The magnets of a motor's rotor are held by a wound glass tape. At both ends of the rotor the tape's edge has to be kept from lifting or fraying, at up to 5,000 rpm.

- The tape ends on a round rim, 106 mm outside, 98 mm inside; over the tape it measures 106.8 mm.
- This cylindrical part is 8 mm long up to the rim's end face, and the tape stops 1 mm short of that face.
- After the part is fitted, the rotor is pushed through a stator bore of 112 mm.
- Beyond the rim's end face, 4 mm are free.
- It is bonded in place with resin and must sit at the right depth without a gauge.
- Two per motor, 20,000 a year.

A thin cap over the rim covers the tape's edge from outside and from the end. Its inside is 107.0 mm and its outside 110 mm, which leaves 1 mm all round when the rotor passes the stator. The wall is 1.5 mm.

An inside of 106.8 mm, the size of the taped rim, would be too tight: it leaves no room for the resin, and on a tape that winds up a little thick the ring would jam or push back the very edge it should hold. The 107.0 mm gives the resin 0.1 mm all round.

Speed hardly loads it: at 5,000 rpm the hoop stress is ρv² = 2,700 × 28² = 2 MPa. Aluminium 6061-T6 is ample, light, and doesn't disturb the magnets' field.

The cylinder is 7 mm long and covers the last 6 mm of tape. A lip 1.5 mm thick turns in to 101 mm and stops against the rim's end face, which sets the depth. A lead-in at the open end keeps it from catching the tape. It is turned from tube in one chucking.

CAD program (build123d, mm):

```python
"""Securing ring."""

from build123d import *

LEAD_IN = 0.5
MAGNET_T = 4
CORE_D = 102
ROTOR_D = CORE_D + 2 * MAGNET_T
PLATE_RIM_D = 106
TAPE_T = 0.4
RESIN_GAP = 0.1  # all round, between tape and ring
RING_L, RING_LIP, RING_BORE = 7, 1.5, 101  # securing rings over the bandage's edges


def half_section(corners):
    """A section to revolve about z. Corners are (radius, z) or (radius, z, fillet)."""
    with BuildSketch(Plane.XZ) as section:
        with BuildLine():
            Polyline([corner[:2] for corner in corners], close=True)
        make_face()
        for radius, z, rounding in (corner for corner in corners if len(corner) == 3):
            fillet(section.vertices().sort_by_distance((radius, z, 0))[0], rounding)
    return section.sketch


def securing_ring_profile():
    """z = 0 is the open end."""
    inside, r = PLATE_RIM_D / 2 + TAPE_T + RESIN_GAP, ROTOR_D / 2
    return [(inside, LEAD_IN), (inside + LEAD_IN, 0), (r, 0), (r, RING_L + RING_LIP - LEAD_IN), (r - LEAD_IN, RING_L + RING_LIP),
            (RING_BORE / 2, RING_L + RING_LIP), (RING_BORE / 2, RING_L), (inside, RING_L)]


with BuildPart() as ring:
    revolve(half_section(securing_ring_profile()), Axis.Z)

result = ring.part
```
